The connection box of a robot gripper hangs on the side of a round adapter and encloses a circuit board and an air pipe. x runs outward from the gripper's axis, z from the middle of the box.

- Adapter: boss of radius 53.5, from z −17.5 to 12.5, M4 threads at y ±24.2, z ±5.5.
- Lids above and below: 39.6 wide, 2.5 thick, from radius 53.75 to 75.5, outer faces at z ±12.5. M2.5 screws at (70, ±16.7) and (54, −16.7) in both, and at (54, 16.7) below only.
- Air pipe: 12 mm square, y 12.4, axis at z 4.3, reaching x 66.5, put in place before the box.
- Board: x 56.2–71, y −15.5 to 12, corners at y −15.5 cut by 5.8. Valve wires arrive at y −4, z 4.5.
- Everything within 85 mm of the axis.
- A 150 N knock downward at radius 73.5.
- IP40, 400 a year.

A curved back, pockets from three sides and low loads at 400 a year suit laser-sintered PA12: no mould, and the bosses cost no extra set-up. It is dyed afterwards.

The body is 62 wide and 25 high and ends at radius 75.5, flush with the lids. It holds them in rebates with 0.25 mm of gap, well under the 1 mm that IP40 allows. The outer wall and the wall toward the adapter are 2 mm thick.

PA12 holds small threads badly, so the M2.5 screws go into brass inserts, melted into holes 3.5 wide and 5 deep in bosses of 6.8.

Four M4 screws sit deep in 8.5 mm counterbores, outside the lids. The knock tips the box about its lower edge with 150 N × 26 mm, measured to the joint at the screws. That puts about 93 N on each upper screw, or 4 MPa under its head.

The pipe's channel is open toward the adapter, so the box slides on over it. A window beside it lets the wires through.

CAD program (CadQuery, mm):

```python
"""Box."""

import cadquery as cq

CLEARANCE = {2: 2.2, 2.5: 2.8, 3: 3.4, 4: 4.5, 5: 5.5, 6: 6.6}
HOUSING_Z = 38.5
COVER_T = 4.5
NECK_Z, NECK_H = HOUSING_Z + COVER_T, 20
ADAPTER_Z = NECK_Z + NECK_H
LOBE_R = 53.5
AIR_Y = 12.4
PIPE_Z = 21.8
WIRE_Y, WIRE_Z, WIRE_HOLE_D = -4, 22, 8
BOX_Z, BOX_R, BOX_W, BOX_H, BOX_CORNER, BOX_EDGE = 80.5, 75.5, 62, 25, 7, 0.6
BOX_SCREW_Y, BOX_SCREW_Z, BOX_SINK_D = 24.2, 5.5, 8.5
BOX_SEAT_X = 56
PLATE_W = 39.6
PLATE_T = 2.5
PLATE_GAP = 0.25
PLATE_SCREWS = [(70, 16.7), (70, -16.7), (54, -16.7), (54, 16.7)]
TOP_SCREWS = PLATE_SCREWS[:3]
INSERT_D = 3.5
INSERT_HOLE = 5
INSERT_BOSS_D = 6.8
BOX_WALL, BOX_ROOM_Y = 2, (-17.4, 14)
PIPE_W = 12
PIPE_L = 16
PIPE_X = 50.5
PIPE_PLAY = 0.3
FAR = 120  # longer than any piece

BOX_SCREWS = [(y, z) for y in (BOX_SCREW_Y, -BOX_SCREW_Y) for z in (BOX_SCREW_Z, -BOX_SCREW_Z)]
PIPE_IN_BOX = ADAPTER_Z + PIPE_Z - BOX_Z


def sector(inner, outer, y0, y1):
    """The part of a ring about the main axis that lies in front, between y0 and y1."""
    front = cq.Workplane(origin=(0, y0, 0)).box(FAR, y1 - y0, BOX_H, centered=False)
    return cq.Workplane().circle(outer).circle(inner).extrude(BOX_H).intersect(front)


inner = BOX_H / 2 - PLATE_T
seats = cq.Workplane("YZ", origin=(BOX_SEAT_X, 0, 0)).pushPoints(BOX_SCREWS)
box = (
    cq.Workplane("YZ")
    .rect(BOX_W, BOX_H)
    .extrude(FAR)
    .edges("|X")
    .fillet(BOX_CORNER)
    .intersect(cq.Workplane().cylinder(FAR, BOX_R))
    .cut(seats.circle(BOX_SINK_D / 2).extrude(FAR, combine=False))
    .cut(seats.circle(CLEARANCE[4] / 2).extrude(-BOX_SEAT_X, combine=False))
)
box = box.faces(">X").edges().fillet(BOX_EDGE)
box = box.cut(cq.Workplane().cylinder(FAR, LOBE_R))
plate = cq.Workplane(origin=(0, 0, inner)).box(
    2 * FAR, PLATE_W + 2 * PLATE_GAP, BOX_H, centered=(True, True, False)
)
box = box.cut(plate).cut(plate.mirror("XY"))

# room for the board and the leads
bosses = cq.Workplane().pushPoints(PLATE_SCREWS).circle(INSERT_BOSS_D / 2).extrude(BOX_H)
room = sector(LOBE_R + BOX_WALL, BOX_R - BOX_WALL, *BOX_ROOM_Y).cut(bosses)
box = box.cut(room.translate((0, 0, -inner)))

# channel of the air pipe; window for the valves' leads
channel = (
    cq.Workplane("YZ", origin=(PIPE_X + PIPE_L + PIPE_PLAY, AIR_Y, PIPE_IN_BOX - PIPE_W / 2 - PIPE_PLAY))
    .rect(PIPE_W + 2 * PIPE_PLAY, BOX_H, centered=(True, False))
    .extrude(-BOX_R / 2)
)
window = (
    cq.Workplane("YZ", origin=(LOBE_R + 2 * BOX_WALL, WIRE_Y, ADAPTER_Z + WIRE_Z - BOX_Z))
    .rect(WIRE_HOLE_D, WIRE_HOLE_D - 2)
    .extrude(-BOX_R / 2)
    .edges("|X")
    .fillet(1)
)
box = box.cut(channel).cut(window)

top_holes = (
    cq.Workplane(origin=(0, 0, inner)).pushPoints(TOP_SCREWS).circle(INSERT_D / 2).extrude(-INSERT_HOLE)
)
bottom_holes = (
    cq.Workplane(origin=(0, 0, -inner))
    # the plate below is turned over, so its screws lie at mirrored y
    .pushPoints([(x, -y) for x, y in PLATE_SCREWS])
    .circle(INSERT_D / 2)
    .extrude(INSERT_HOLE)
)
box = box.cut(top_holes).cut(bottom_holes)

result = box
```
